When a mine robot drives, its camera boom lies lowered over a turning plate. We want a guard on the plate at each side of it, against knocks from rock; that makes 20 a year.

Origin: the pan axis on the plate's upper face, in mm.

- Plate: 6 thick, edges at x ±44 and 50 ahead, front corners rounded to a radius of 8, with countersunk holes from below for M4 × 16 screws at x ±30.5, 13 and 39 ahead
- Lowered boom: sides at x ±12.5, underside about 26 up
- Camera brackets on the boom: out to x ±22, down to 30 up
- Connector box: sides at x ±23, from 23 ahead rearward, 26 high
- Tilt actuator, right side only: its low part comes forward to 1.6 ahead; further forward it stays at least 40 up

Allow a sideways blow of 240 N at the top edge, mid-length; beyond that the plate's drive slips. Wet and gritty.

A blow at the top bends the guard most at its foot, so the section is a wedge: 18 mm wide below, 4 mm at the top and 32 mm high. That height overlaps the lowered boom's underside by about 6 mm.

Its inner face is upright at x 24. This leaves 1 mm to the connector box and 2 mm to the camera brackets as they come down. The outer face at x 42 stays 2 mm inside the plate's side edge. The block is 44 mm long, centred on its two screws, and ends 4 mm ahead of the pan axis, clear of the actuator's low part. Its front end lies 48 mm ahead, where a sharp outer corner would jut 0.5 mm past the plate's rounded one. A 1 mm chamfer on the upright outer edge at each end keeps it 0.2 mm inside.

An inward blow of 240 N tips the block about its inner edge, 6.5 mm from the screws: 240 × 32 / 6.5 = 1,180 N, or 590 N each. The blind M4 threads are 11.5 mm deep, and the screws use 10 mm of that.

It is milled from 6061-T6, standing on its end. Both ends are alike, so the same block, turned round, fits the other side.

The part in CadQuery (millimetres):

```python
"""Boom guard, drawn as it stands on the +x side. The origin lies on the plate, at the inner face and mid-length: at x 24, 26 ahead of the pan axis."""

import cadquery as cq

THREAD_PITCH = {3: 0.5, 4: 0.7, 5: 0.8, 6: 1.0, 8: 1.25, 10: 1.5, 12: 1.5}
FOOT_TAP = 11.5
GUARD_L = 44
GUARD_SECTION = [(0, 0), (18, 0), (18, 8), (4, 32), (0, 32)]
GUARD_SCREWS = [(6.5, -13), (6.5, 13)]
GUARD_CHAMFER = 1  # keeps the outer front corner inside the plate's rounded one


def blind_thread(size, depth):
    """Cutter for a tapped hole, drilled three pitches deeper; it runs up +z from the origin."""
    core, drilled = size - THREAD_PITCH[size], depth + 3 * THREAD_PITCH[size]
    return (
        cq.Workplane("XZ")
        .polyline([
            (0, 0),
            (size / 2, 0),
            (size / 2, depth),
            (core / 2, depth),
            (core / 2, drilled),
            (0, drilled + 0.3 * core),
        ])
        .close()
        .revolve(360, (0, 0, 0), (0, 1, 0))
    )


guard = (
    cq.Workplane("XZ")
    .polyline(GUARD_SECTION)
    .close()
    .extrude(GUARD_L / 2, both=True)
    .edges("|Z")
    .edges(">X")
    .chamfer(GUARD_CHAMFER)  # the upright outer edge at each end
)
for x, y in GUARD_SCREWS:
    guard = guard.cut(blind_thread(4, FOOT_TAP).translate((x, y, 0)))

result = guard
```
